- One of four lifting points on the skid of a 2,200 kg generator set. The set hangs by vertical chains from a crane's spreader.
- It stands upright in a steel channel that opens outward. The web is 5 mm thick, with 190 mm clear between the flanges and 5 mm inside bend radii. The flanges reach 75 mm out from the web's outer face.
- At mid height it takes the rigger's M16 swivel hoist ring, pointing straight out. The housing wall above stands 77 mm out from the web, and the ring must hang outside it.
- Behind the web, a crossbeam's 6 mm wall meets it up to 18 mm off the lifting point's centre line.
- Load: 10.8 kN upward, if two chains take everything (2,200 x 9.81 / 2).
- Outdoors, in rain.
- 4,800 a year.

The ring needs deep thread, so this is a solid block. A hollow section with a 3 mm wall would hold only one and a half turns of M16. I saw it from 40 x 70 flat bar in S235, which welds readily to the channel.

- **Thread:** M16, 30 deep, nearly two diameters, because mild steel is softer than the ring's screw. The drill goes on to 34 and leaves 36 of solid metal behind.
- **Depth, 70:** the face lies 5 inside the flange edges, so the rib itself doesn't stick out, yet the ring hangs outside the wall.
- **Height, 178:** this fits the flat of the web between the two bend radii. The long upright welds resist the tipping moment of a pull that acts well outside the web.
- **Width, 40:** it reaches 20 to each side of the centre line, so the crossbeam's wall always lands behind it and not on bare web.

It is powder coated with the skid, with the thread plugged.

CAD program (CadQuery, mm):

```python
"""Lifting rib. The rigger's M16 hoist ring stands out past the wall, so that a chain from a spreader clears the housing."""

import cadquery as cq

RIB_W = 40
HOIST_RIB_D, HOIST_RIB_H, HOIST_THREAD = 70, 178, (16, 30)
PITCH = {4: 0.7, 5: 0.8, 6: 1, 8: 1.25, 10: 1.5, 12: 1.75, 16: 2}

d, depth = HOIST_THREAD
result = (
    cq.Workplane("XY", origin=(0, -HOIST_RIB_D, 0))
    .box(RIB_W, HOIST_RIB_D, HOIST_RIB_H, centered=(True, False, True))
    .faces("<Y")
    .workplane()
    .cboreHole(d - PITCH[d], d, depth, depth + 2 * PITCH[d])
)
```
